At the foot of a picker's arm, a rack piston turns the gripper by 90 degrees, and this body holds the drive. The datum is the gripper's turning axis at the underside of the arm's 8 mm foot plate. The plate takes M5 screws from above, 28.3 mm to either side and 18.5 mm in front, and has M4 threads 27.5 mm to either side and 10 mm behind; a beam 44 x 28 mm stands on its middle. A pinion, 20 mm over its teeth, runs in two 12 x 24 x 6 mm bearings with outer faces 14 and 50 mm down. Its top collar and screw need 10 mm above the upper bearing. The piston, 20 mm across, slides crosswise 15 mm in front and 32 mm down, at up to 0.7 MPa, and a cap closes each end. Stops of the arm pull with about 300 N along the axis. 300 a year.

Two crossing bores must keep their distance to a few hundredths for the teeth to mesh, so both are machined in one block of 6061-T6, 66 x 51 x 50 mm. The piston's bands and seals rub directly on the bore, and hard anodising gives it a wearing surface without a liner.

The bearing seats are 23.99 mm for a light press. Between them a 21 mm bore clears the pinion and leaves each bearing a shoulder. It breaks into the piston's bore, which opens the window for the teeth.

Two legs, 14 mm high, carry the block under the foot plate. The gap between them takes the pinion's collar and screw.

The beam leaves no room for a driver's handle over the rear screws. So the front pair comes from above into M5 threads, and the rear pair goes up from below through deep counterbores. Each end has four M4 threads for its cap and a 24 mm recess, 1.15 mm deep, for an O-ring.

The model, in CadQuery:

```python
"""Wrist housing."""

import cadquery as cq

LEAD_IN = 0.5
PITCH = {3: 0.5, 4: 0.7, 5: 0.8, 6: 1, 8: 1.25, 10: 1.5, 12: 1.75}
CLEAR = {3: 3.4, 4: 4.5, 5: 5.5, 6: 6.6, 8: 9, 10: 11, 12: 13}
HEAD_ROOM = {4: 8, 5: 10, 6: 11, 8: 15}
WRIST_X, WRIST_Y, WRIST_H, LEG_H, LEG_X = 33, (-35, 16), 36, 14, 23.5
WRIST_SCREWS = [(x, -18.5) for x in (-28.3, 28.3)]  # from above, in front of the beam
WRIST_BOLTS, BOLT_SUNK = [(x, 10) for x in (-27.5, 27.5)], 16  # from below, where the beam would be in a driver's way
RACK_Y = -15
RACK_Z = -LEG_H - WRIST_H / 2
PISTON_D = 20
FACE_SEAL = (24, 1.15)
WRIST_BEARING = (12, 24, 6)
WRIST_SEAT = 23.99
PINION_ROOM = 21
END_CAP_SCREWS = [(y, z) for y in (-15, 15) for z in (-7, 7)]
PZ = (0, 0, 1)
NZ = (0, 0, -1)


def facing(point, out, x_dir=(1, 0, 0)):
    """A workplane at point whose +z looks along out."""
    return cq.Workplane(cq.Plane(origin=point, xDir=x_dir, normal=out))


def block(xs, ys, zs):
    return cq.Workplane("XY").box(
        xs[1] - xs[0], ys[1] - ys[0], zs[1] - zs[0], centered=False
    ).translate((xs[0], ys[0], zs[0]))


def seat(body, place, d, depth):
    """A reamed or bored hole with its lead-in."""
    return body.copyWorkplane(place).pushPoints([(0, 0)]).cskHole(d, d + 2 * LEAD_IN, 90, depth)


def tapped(body, place, points, d, depth):
    """A blind thread, drilled three pitches deeper."""
    drill = round(d - PITCH[d] + 0.001, 1)
    return body.copyWorkplane(place).pushPoints(points).cboreHole(drill, d, depth, depth + 3 * PITCH[d])


def make_wrist_housing():
    """Its origin is on the arm's axis, on top of its legs."""
    low = -LEG_H - WRIST_H
    housing = block((-WRIST_X, WRIST_X), WRIST_Y, (low, 0)).cut(
        block((-LEG_X, LEG_X), WRIST_Y, (-LEG_H, 0))
    )

    for out, z in ((PZ, -LEG_H), (NZ, low)):
        housing = seat(housing, facing((0, 0, z), out), WRIST_SEAT, WRIST_BEARING[2])
    housing = (
        housing.copyWorkplane(facing((0, 0, -LEG_H), PZ))
        .pushPoints([(0, 0)])
        .hole(PINION_ROOM)
    )

    housing = tapped(housing, facing((0, 0, 0), PZ), WRIST_SCREWS, 5, 10)
    # seen from below, y is reversed
    housing = (
        housing.copyWorkplane(facing((0, 0, low), NZ))
        .pushPoints([(x, -y) for x, y in WRIST_BOLTS])
        .cboreHole(CLEAR[4], HEAD_ROOM[4], BOLT_SUNK)
    )

    for side in (-1, 1):
        out = (side, 0, 0)
        end = facing((side * WRIST_X, RACK_Y, RACK_Z), out, (0, 1, 0))
        seal_floor = facing((side * (WRIST_X - FACE_SEAL[1]), RACK_Y, RACK_Z), out, (0, 1, 0))
        housing = housing.copyWorkplane(end).pushPoints([(0, 0)]).hole(*FACE_SEAL)
        housing = seat(housing, seal_floor, PISTON_D, WRIST_X)
        housing = tapped(housing, end, END_CAP_SCREWS, 4, 9)
    return housing


result = make_wrist_housing()
```
